This nut clamps a pump's swivelling spout: slackened, it lets the spout turn; tightened by hand, it holds it.

- It screws onto an elbow with a male M33 × 2 thread, 13 mm long.
- The spout is a 25.4 mm pipe that passes through the nut. A collar on it, 30.6 mm across and 3 mm thick, starts 0.5 mm beyond the elbow's end. The nut must push the collar toward the elbow, and keep it from spreading.
- Pressure pushes the spout outward with 26 N.
- Wet gloves; acids and alkalis to 50 °C.
- Moulds can't form threads.
- Make 5,000 a year.

Wet gloves and no tools call for a nut with ribs: 40 mm in diameter, with twenty ribs that bring it to 43 mm. They run along the axis, so the PP moulding leaves a plain two-part mould with a straight pull.

The nut is 18 mm long. From the mouth come 11 mm of thread, cut after moulding, then a plain 31 mm bore for the collar, and last a 4 mm flange. With the collar seated, 10.5 mm of the nut is over the elbow, about five turns. The plain bore leaves the collar only 0.2 mm all round, so it can't spread.

The flange's hole is 25.8 mm. It passes the pipe with 0.2 mm to spare on each side and overlaps the collar by 2.4 mm. Over the thread the wall is 3.5 mm.

The model, in FreeCAD:

```python
"""Union nut. Its mouth is at z = 0. The flange presses the collar, and with it the spout, into the elbow's socket."""

from math import asin, degrees, radians, sqrt, tan
import FreeCAD as App
import Part
from FreeCAD import Vector

DRAFT = 0.6
SLOPE = tan(radians(DRAFT))
PLAY = 0.2  # clearance between moulded faces
UNION_THREAD = (33, 2, 31)  # M33 x 2
SPOUT_D = 25.4
COLLET_T = 3
UNION_D, UNION_RIB_D, UNION_RIBS, UNION_L, UNION_T = 40, 43, 20, 18, 4
UNION_THREAD_L = UNION_L - UNION_T - COLLET_T

(d, _, core), flange, hole = UNION_THREAD, UNION_L - UNION_T, SPOUT_D / 2 + PLAY

O, Z = Vector(0, 0, 0), Vector(0, 0, 1)
r, rib_r, half = UNION_D / 2, UNION_RIB_D / 2, 3 / 2
inset = UNION_L * SLOPE  # how far the draft draws the outline in at the top
root = sqrt(r**2 - half**2)  # x at which the sides of a rib meet the round body
root_angle = degrees(asin(half / r))
pitch = 360 / UNION_RIBS

# One rib, along +x, and the gap that follows it
low = [
    Vector(root, -half, 0),
    Vector(rib_r, -half, 0),
    Vector(rib_r, half, 0),
    Vector(root, half, 0),
]
high = [
    Vector(root, -half + inset, UNION_L),
    Vector(rib_r - inset, -half + inset, UNION_L),
    Vector(rib_r - inset, half - inset, UNION_L),
    Vector(root, half - inset, UNION_L),
]
shrink = 1 - inset / r
gap_line = Part.makeLine(low[3], Vector(root * shrink, half * shrink, UNION_L))

sides = [
    Part.Face(Part.makePolygon([low[i], low[i + 1], high[i + 1], high[i], low[i]]))
    for i in range(3)
]
# The draft rounds the inner corners at the foot of the rib into slender cones
sides += [
    Part.makeLine(low[0], high[0]).revolve(low[0], Z, 90 - root_angle),
    gap_line.revolve(low[3], Z, 90 - root_angle),
    gap_line.revolve(O, Z, pitch - 2 * root_angle),
]

bottom = [Part.makeLine(low[i], low[i + 1]) for i in range(3)]
bottom.append(Part.makeCircle(r, O, Z, root_angle, pitch - root_angle))

top = [Part.makeCircle(inset, Vector(root, -half, UNION_L), Z, 90, 180 - root_angle)]
top += [Part.makeLine(high[i], high[i + 1]) for i in range(3)]
top += [
    Part.makeCircle(inset, Vector(root, half, UNION_L), Z, 180 + root_angle, 270),
    Part.makeCircle(r - inset, Vector(0, 0, UNION_L), Z, root_angle, pitch - root_angle),
]


def around(shapes):
    return [s.rotated(O, Z, i * pitch) for i in range(UNION_RIBS) for s in shapes]


faces = around(sides)
faces += [Part.Face(Part.Wire(around(edges))) for edges in (bottom, top)]
body = Part.Solid(Part.Shell(faces))

profile = [
    (0, 0),
    (d / 2, 0),
    (d / 2, UNION_THREAD_L),
    (core / 2 + COLLET_T * SLOPE, UNION_THREAD_L),
    (core / 2, flange),
    (hole + UNION_T * SLOPE, flange),
    (hole, UNION_L),
    (0, UNION_L),
    (0, 0),
]
bore = Part.Face(Part.makePolygon([Vector(x, 0, z) for x, z in profile])).revolve(O, Z, 360)

nut = body.cut(bore)

result = nut
Part.show(result)
```
